- One half of a heat release. Two of these pieces, joined, tie down the seat of a spring that holds a washer's lid open. In a fire they must part before they reach 100 °C, and the lid falls.
- The joined pair hooks over two steel tabs, each 7 mm wide and up to 2 mm thick. The tabs' far faces, on which the pair pulls, are 38.9 mm apart.
- It lies flat against a steel face 21 mm wide.
- Steady pull: up to 153 N, for years, in air at up to 40 °C.
- Degreaser vapour and splashes.
- 40,000 pieces a year.

The joint has to hold for years at 40 °C and let go below 100 °C, so I solder the halves with an alloy that melts at 74 °C. Such solders creep, which makes the area of the joint the main size. A lap of 16 x 15 mm under 153 N sees 0.64 MPa. Whether that is low enough has to be tested.

Brass takes solder well, passes heat to it quickly and doesn't rust. The plate is stamped from 1.2 mm C260 and tinned.

Both halves are the same piece, one turned end for end, so one tool makes them all. Each has an 8 mm eye for the 7 mm tab. With the eyes 35 mm apart, the pair is just taut over the tabs. Beside the eye 7 x 1.2 mm of brass is left: 153 N / 8.4 mm² = 18 MPa.

Two small keys, 0.6 mm high, nest in the other half and line the pair up for soldering. Their sides slope at 45°, so they can slide out once the solder melts.

The model, in build123d:

```python
"""Link plate."""

from math import radians, tan
from build123d import *

LINK_T, LINK_W, LINK_EYE, LINK_SPAN, LINK_LAP, LINK_KEY = 1.2, 15, 8, 35, 16, (6, 1.8, 0.6)
HIGH = Align.CENTER, Align.CENTER, Align.MAX


def outline(*corners):
    """A face through (x, y) or (x, y, radius) corners."""
    with BuildSketch() as face:
        Polygon(*[c[:2] for c in corners], align=None)
        for x, y, radius in (c for c in corners if len(c) == 3):
            fillet(face.vertices().sort_by_distance((x, y, 0))[0], radius)
    return face.sketch


def emboss(places, t, length, width, corner, height, slope=45, blend=0):
    """Raises a form with a flat top of length x width out of the sheet's face at each place; without a corner its ends are round."""
    run = height * tan(radians(slope))
    with BuildPart() as form:
        with BuildSketch():
            if corner:
                RectangleRounded(length + 2 * run, width + 2 * run, corner + run)
            else:
                SlotOverall(length + 2 * run, width + 2 * run)
        extrude(amount=height, taper=slope)
        if blend:
            Box(length + 2 * run + blend, width + 2 * run + blend, t / 2, align=HIGH)
            root, top = form.faces().filter_by(Plane.XY).sort_by(Axis.Z)[1:]
            fillet(root.inner_wires()[0].edges() + top.edges(), blend)
    add([place * form.part for place in places])
    add([place * Pos(0, 0, -t) * form.part for place in places], mode=Mode.SUBTRACT)


with BuildPart() as plate:  # about the middle of the soldered lap
    with BuildSketch():
        add(outline((-LINK_W / 2, -LINK_LAP / 2, 2 * LINK_T), (LINK_W / 2, -LINK_LAP / 2, 2 * LINK_T), (LINK_W / 2, LINK_SPAN / 2), (-LINK_W / 2, LINK_SPAN / 2)))
        with Locations((0, LINK_SPAN / 2)):
            Circle(LINK_W / 2)
            Circle(LINK_EYE / 2, mode=Mode.SUBTRACT)
    extrude(amount=LINK_T)
    emboss([Pos(0, y * LINK_LAP / 4, LINK_T) for y in (-1, 1)], LINK_T, *LINK_KEY[:2], None, LINK_KEY[2])  # keys that nest in the other plate's

result = plate.part
```
